A drum screen throws feathers out of its open end, and the shaft that turns the drum enters at that same end. Two of these parts, 280 mm apart, join shaft and drum. 80 a year.

- Drum: bore 311 mm, skin 1.5 mm thick. Round the inner part the skin is slotted lengthwise: 180 slots 1.5 mm wide leave bars 4 mm wide, and the nearest solid ring is 34 mm away.
- Shaft: 29.96 mm in diameter, on the drum's axis.
- A spiral strip, 20 mm high and 3 mm thick, runs along the inside of the skin, one turn in 280 mm. It crosses the plane of each part at the same angle and must stay unbroken.
- Wet feathers in clumps pass through both parts.
- Torque: 70 N m, at which the drive slips; one part may have to take it all.
- Radial load: about 180 N, turning round the part at 14 rpm.
- Always wet, never dismantled.

Feathers decide the shape: few and narrow arms, though the torque alone would allow narrower ones. Four spokes 24 mm wide on a 70 mm hub leave about 80 % of the drum's bore open.

If one spider takes all 70 N m, each spoke carries 70 / (4 × 0.155) = 113 N at the skin. Over 120 mm to the hub that is 13.6 N m on a 6 × 24 mm section, or 24 MPa. The radial load falls mostly on the two spokes that lie across it, up to 90 N each. That adds up to 19 MPa, which leaves the spokes a wide margin for fatigue.

The spokes stand 90° apart, so the spiral strip passes through one gap. Because the parts sit one full turn of the strip apart, the same blank fits both places.

It is cut by laser from 6 mm 304 plate. The spoke ends are cut to 310 mm across and are welded to the skin. At the full 311 mm of the bore they would have no clearance, and the inner spider could jam on its way into a rolled drum; now each end has 0.5 mm. The 30.2 mm hole slips over the shaft and is welded to it.

The inner spider's welds are too weak on the skin as it is slotted now. Each spoke end sits on four whole bars between the slots, 34 mm from solid skin. The radial load's 90 N puts 22.5 N on each bar, which is 0.38 N m on a 1.5 × 4 mm section, or 96 MPa, reversed at every turn. Welds crack under that in time. Before the drum is made, the designer of its skin must therefore leave a ring 30 mm wide unslotted, with these spoke ends on its middle. There the 90 N meets a section of 30 × 1.5 mm, which makes 2 MPa.

CAD program (FreeCAD, mm):

```python
"""Drum spider."""

import FreeCAD as App
import Part
from FreeCAD import Vector

UCP206 = dict(bore=30)
DRUM_D = 314
DRUM_SKIN = 1.5
SPIDER = dict(thick=6, hub=70, spoke=24, spokes=4)
DRUM_BORE = DRUM_D - 2 * DRUM_SKIN
SPIDER_D = DRUM_BORE - 1  # across the spoke ends, with room to pass into a rolled drum

origin = Vector(0, 0, 0)
z_axis = Vector(0, 0, 1)
thick = SPIDER["thick"]

hub = Part.makeCylinder(SPIDER["hub"] / 2, thick)
hub.rotate(origin, z_axis, 45)

spokes = []
for i in range(SPIDER["spokes"]):
    spoke = Part.makeBox(DRUM_D / 2, SPIDER["spoke"], thick, Vector(0, -SPIDER["spoke"] / 2, 0))
    spoke.rotate(origin, z_axis, 45 + i * 360 / SPIDER["spokes"])
    spokes.append(spoke)

spider = hub.multiFuse(spokes).removeSplitter()
spider = spider.common(Part.makeCylinder(SPIDER_D / 2, thick))
spider = spider.cut(Part.makeCylinder(UCP206["bore"] / 2 + 0.1, thick))

result = spider.removeSplitter()
Part.show(result)
```
